Design the pinion on a small worm gear motor that tilts a camera head.

- It drives a steel gear of 60 teeth, module 0.6, 20° pressure angle, and must gear it down 3 to 1. Nominal centre distance is 24 mm. The centres are set by hand at assembly.
- Motor shaft: 6 mm, 5.5 mm over its flat, 14 mm long from the gearbox face (the datum). The flat runs from 3 mm to the shaft's end.
- The motor's mounting plate reaches 3.5 mm from the datum.
- The gear's teeth lie from 6.5 to 14.5 mm.
- Peak torque on the shaft: 1.6 N m, in both directions.
- The head must not rock on the shaft's flat.
- Closed, dry housing; slow, intermittent running.
- 60 a year.

Three to one on 60 teeth means 20 teeth, with a 12 mm pitch circle. The teeth are hobbed in 42CrMo4 bar that is already quenched and tempered, so no heat treatment follows to distort them.

The pinion is 9 mm long and ends flush with the shaft. It then covers 7.5 mm of the gear's face and stays 1.5 mm off the mounting plate. At peak torque the tooth force is 1.6 / 0.006 = 267 N, and the root stress about 267 / (7.5 x 0.6 x 0.32) = 185 MPa, well within this steel.

The teeth are 0.04 mm thinner than nominal, which leaves a little play at the set centres.

The bore has a flat to match the shaft, with 0.03 mm of clearance. Retaining compound fills that, so the pinion can't rock. There is no hub or set screw: the root circle of 10.5 mm leaves only 2.25 mm of wall.

The part in FreeCAD (millimetres):

```python
"""Tilt pinion. z = 0 is its end toward the gearbox, 5 mm from the gearbox face; z points to the shaft's end."""

import math
import FreeCAD as App
import Part
from FreeCAD import Vector

SLIP = 0.03
TILT_MOTOR = dict(box=(46, 32, 25), end=14.5, can=(24.4, 31), shaft=(6, 14, 5.5), bush=10, holes=(33, 18), screw=3, deep=5)
TILT_MODULE = 0.6
TILT_PINION_TEETH = 20
TILT_BACKLASH = 0.04  # off each gear's teeth: 0.25 degrees in all, which the centres use up only 0.1 mm closer
TILT_PINION_H = 9


def gear_outline(module, teeth, backlash):
    """Involute teeth of 20 degrees, the first on +x."""
    pitch_r, pressure = module * teeth / 2, math.radians(20)
    base, root, tip = pitch_r * math.cos(pressure), pitch_r - 1.25 * module, pitch_r + module
    involute = lambda r: math.tan(a := math.acos(min(base / r, 1))) - a
    half = lambda r: (math.pi * module / 2 - backlash) / (2 * pitch_r) + involute(pitch_r) - involute(r)
    spot = lambda r, a: Vector(r * math.cos(a), r * math.sin(a), 0)
    start, step = max(base, root), 2 * math.pi / teeth
    radii = (start, (2 * start + tip) / 3, tip)
    curves = []
    for a in (k * step for k in range(teeth)):
        if start > root:
            curves.append(Part.LineSegment(spot(root, a - half(root)), spot(start, a - half(start))))
        curves.append(Part.Arc(*[spot(r, a - half(r)) for r in radii]))
        curves.append(Part.Arc(spot(tip, a - half(tip)), spot(tip, a), spot(tip, a + half(tip))))
        curves.append(Part.Arc(*[spot(r, a + half(r)) for r in reversed(radii)]))
        if start > root:
            curves.append(Part.LineSegment(spot(start, a + half(start)), spot(root, a + half(root))))
        curves.append(Part.Arc(spot(root, a + half(root)), spot(root, a + step / 2), spot(root, a + step - half(root))))
    return Part.Face(Part.Wire([c.toShape() for c in curves]))


def flatted(d, over_flat):
    """A round with a flat on its +x side."""
    x = over_flat - d / 2
    y = math.sqrt((d / 2) ** 2 - x ** 2)
    arc = Part.Arc(Vector(x, y, 0), Vector(-d / 2, 0, 0), Vector(x, -y, 0))
    flat = Part.LineSegment(Vector(x, -y, 0), Vector(x, y, 0))
    return Part.Face(Part.Wire([arc.toShape(), flat.toShape()]))


d, _, over_flat = TILT_MOTOR["shaft"]
pinion = gear_outline(TILT_MODULE, TILT_PINION_TEETH, TILT_BACKLASH).extrude(Vector(0, 0, TILT_PINION_H))
pinion = pinion.cut(flatted(d + SLIP, over_flat + SLIP).extrude(Vector(0, 0, TILT_PINION_H)))

result = pinion
Part.show(result)
```
